- Carries a hand's pull and push from a handle to the paddle of a water valve, through a sliding seal.
- Datum: the paddle's top edge, valve shut, heights upward.
- Paddle: a plate of glass-filled polypropylene 4.5 mm thick. The rod may reach 15 mm down into it before it meets the port.
- Guide holes of 6.2 mm run from 93.75 to 97.05 mm and from 104.55 to 107 mm.
- Between them, three O-rings, 5.8 × 1.9 mm, run on the rod.
- Handle: a brass M6 insert 12.7 mm deep, its mouth at 107 mm.
- The rod rises 86 mm. At full lift the lower guide is 7.75 mm above the paddle, and the rod passes a gap 12 mm wide just below it.
- Pull 285 N at worst.
- Chlorinated water, 50,000 a year.

The O-rings need a smooth, round track that resists rust, so I use bright drawn 304 stainless bar, 6 mm across. It fits the M6 insert and both guides without turning.

The lower end is pressed flat. The bar's 28.3 mm² spreads to 11.8 × 2.4 mm, thin enough to be buried in the 4.5 mm paddle and narrow enough for the 12 mm gap. It reaches 13 mm down, and a 5 mm hole lets the plastic lock through it. The weakest section is beside that hole: 285 / (6.8 × 2.4) = 17 MPa.

The flat blends back to round within 7.2 mm, so it stays just below the lower guide at full lift. The M6 thread is 13 mm long and engages the insert by 11.5 mm. It begins at 105.5 mm, about 1 mm above the O-rings' space, so they never run on it in use. They do cross it once, in assembly, since the 11.8 mm flat can't pass through them, and its crests can nick them. A greased thimble of 0.05 mm film over the thread guards them then; at 6.1 mm across, it still passes the 6.2 mm guides. The tip's chamfer is 0.6 mm, which leaves it 4.8 mm across, so that it leads into the insert's thread, whose bore is 4.9 mm. A chamfer of 0.3 mm would leave 5.4 mm, 0.5 mm too wide to enter. The finished rod is tumbled and passivated.

The part in FreeCAD (millimetres):

```python
"""Rod. Its origin is where it leaves the paddle."""

import FreeCAD as App
import Part
from FreeCAD import Vector

STROKE = 86
SLEEVE_TOP = 149
LID_H = 4.5
NECK_H = 9
TONGUE_H = 7.5
NECK_TOP = SLEEVE_TOP + LID_H + NECK_H
PADDLE_TOP = SLEEVE_TOP - TONGUE_H - STROKE
ROD_D = 6
SPADE_L, SPADE_W, SPADE_T, SPADE_RUN, SPADE_HOLE = 13, 11.8, 2.4, 7.2, 5  # its flattened end, moulded into the paddle
ENGAGED = 11.5
TIP_CHAMFER = 0.6  # leaves the tip 4.8 across, to enter the insert's thread
ROD_TOP = NECK_TOP + ENGAGED - PADDLE_TOP

shank = Part.makeCylinder(ROD_D / 2, ROD_TOP - TIP_CHAMFER - SPADE_RUN, Vector(0, 0, SPADE_RUN))
tip = Part.makeCone(ROD_D / 2, ROD_D / 2 - TIP_CHAMFER, TIP_CHAMFER, Vector(0, 0, ROD_TOP - TIP_CHAMFER))

spade = Part.makeBox(SPADE_W, SPADE_T, SPADE_L, Vector(-SPADE_W / 2, -SPADE_T / 2, -SPADE_L))
spade = spade.cut(
    Part.makeCylinder(SPADE_HOLE / 2, SPADE_T + 2, Vector(0, -SPADE_T / 2 - 1, -SPADE_L / 2), Vector(0, 1, 0))
)

x, y = SPADE_W / 2, SPADE_T / 2
flat = Part.makePolygon([Vector(-x, -y, 0), Vector(x, -y, 0), Vector(x, y, 0), Vector(-x, y, 0), Vector(-x, -y, 0)])
ring = Part.Wire(Part.makeCircle(ROD_D / 2, Vector(0, 0, SPADE_RUN)))

rod = Part.makeLoft([flat, ring], True).multiFuse([shank, tip, spade]).removeSplitter()

result = rod
Part.show(result)
```
